- A swivelling loop between the cap of a toy bird cage and the hook that it hangs from. The buyer fits it without tools.
- Datum: the floor of the cap's well. The well is 15.3 mm across at the floor, 15.6 mm at the mouth and 9.4 mm deep. A 5.2 mm hole runs from the floor's middle to 4.4 mm below it and is open underneath.
- The hook's eye needs a level bar with its axis at +14.0 mm. The eye is 4.2 mm long, with a 2.22 mm bore and a gap of 1.6 mm in one side.
- The eye must go on easily while the hook lies level. Stood up, it must grip and not come off; its gap then faces sideways.
- Steady pull: 10 N upward at the middle of the bar.
- It turns all the way round in the cap.
- 200,000 a year.

Both ends are snaps made by the buyer, so I use PP, which stands the bending. It is moulded with a flat parting through the middle of the loop.

The bar is 2.3 mm thick, a tight fit in the 2.22 mm eye. Over 4.4 mm at its middle, two upright flats narrow it to 1.75 mm. With the hook level, the 1.6 mm gap meets the flats and opens only 0.15 mm. With the hook upright, the gap faces the bar's full 2.3 mm height.

The legs stand 11.4 mm apart, so 10 N gives at most 23 N mm / 1.14 mm³ = 20 MPa. Their roots flare to 3.3 mm at the foot.

The stud is slit into two legs of 1.5 x 3 mm. Each bends 0.35 mm on the way in: 1.5 x 1.5 x 0.35 / 4.4² = 4% strain. The barbs then bear on about 2 mm², 5 MPa at full load.

The part in CadQuery (millimetres):

```python
"""Loop."""

import cadquery as cq

WALL = 1.3
PLAY = 0.2  # between moulded pieces
GLUE = 0.05  # the flared roots end this far proud of the legs
CROWN_Z = 133.2
CAP_H = 11.6
CAP_WELL_R = 7.8
CAP_WELL_DEPTH = 9.4
STUD_D, STUD_L, STUD_BARB, STUD_SLIT, STUD_NOSE = 5, 4.6, 0.35, 2, 1.8
LOOP_FOOT_HALF, LOOP_ROOT_D, LOOP_ROOT_H = 2.9, 3.3, 7
LOOP_W = 11.4
LOOP_D = 2.3
LOOP_FLAT = 4.2
LOOP_TOP_Z = 149.4
LOOP_FOOT_Z = CROWN_Z + CAP_H - CAP_WELL_DEPTH
EYE_W = 4.2
LOOP_FLATS = 1.75


def make_loop():
    top, corner = LOOP_TOP_Z - LOOP_FOOT_Z, (LOOP_W - LOOP_FLAT) / 2
    path = (
        cq.Workplane("XZ")
        .moveTo(-LOOP_W / 2, WALL / 2)
        .lineTo(-LOOP_W / 2, top - corner)
        .tangentArcPoint((-LOOP_FLAT / 2, top), relative=False)
        .lineTo(LOOP_FLAT / 2, top)
        .tangentArcPoint((LOOP_W / 2, top - corner), relative=False)
        .lineTo(LOOP_W / 2, WALL / 2)
        .wire()
    )
    loop = cq.Workplane("XY", origin=(-LOOP_W / 2, 0, WALL / 2)).circle(LOOP_D / 2).sweep(path)

    # flats that the hook's eye clips over
    y = (LOOP_FLATS + LOOP_D) / 2
    loop = loop.cut(
        cq.Workplane("XY", origin=(0, 0, top))
        .pushPoints([(0, -y), (0, y)])
        .box(EYE_W + PLAY, LOOP_D, LOOP_D)
    )

    # flared roots, foot and split stud
    for x in (-LOOP_W / 2, LOOP_W / 2):
        root = cq.Solid.makeCone(LOOP_ROOT_D / 2, LOOP_D / 2 + GLUE, LOOP_ROOT_H, pnt=cq.Vector(x, 0, WALL))
        loop = loop.union(cq.Workplane(obj=root))

    r, foot = STUD_D / 2, CAP_WELL_R - 2 * PLAY
    loop = loop.union(
        cq.Workplane("XZ")
        .polyline([
            (0, WALL), (foot, WALL), (foot, 0), (r, 0), (r, -STUD_L), (r + PLAY / 2 + STUD_BARB, -STUD_L),
            (r + PLAY / 2 + STUD_BARB, -STUD_L - 0.3), (r - 0.5, -STUD_L - STUD_NOSE), (0, -STUD_L - STUD_NOSE),
        ])
        .close()
        .revolve(360, (0, 0, 0), (0, 1, 0))
    )

    y = LOOP_FOOT_HALF + CAP_WELL_R
    loop = loop.cut(
        cq.Workplane("XY")
        .pushPoints([(0, -y), (0, y)])
        .box(2 * CAP_WELL_R, 2 * CAP_WELL_R, 2 * WALL)
    )

    under = cq.Workplane("XY", origin=(0, 0, -PLAY))
    loop = loop.cut(under.rect(STUD_SLIT, 2 * STUD_D).extrude(-2 * STUD_L))
    y = STUD_D - 1
    return loop.cut(
        under.pushPoints([(0, -y), (0, y)]).rect(2 * STUD_D, STUD_D).extrude(-2 * STUD_L)
    )


result = make_loop()
```
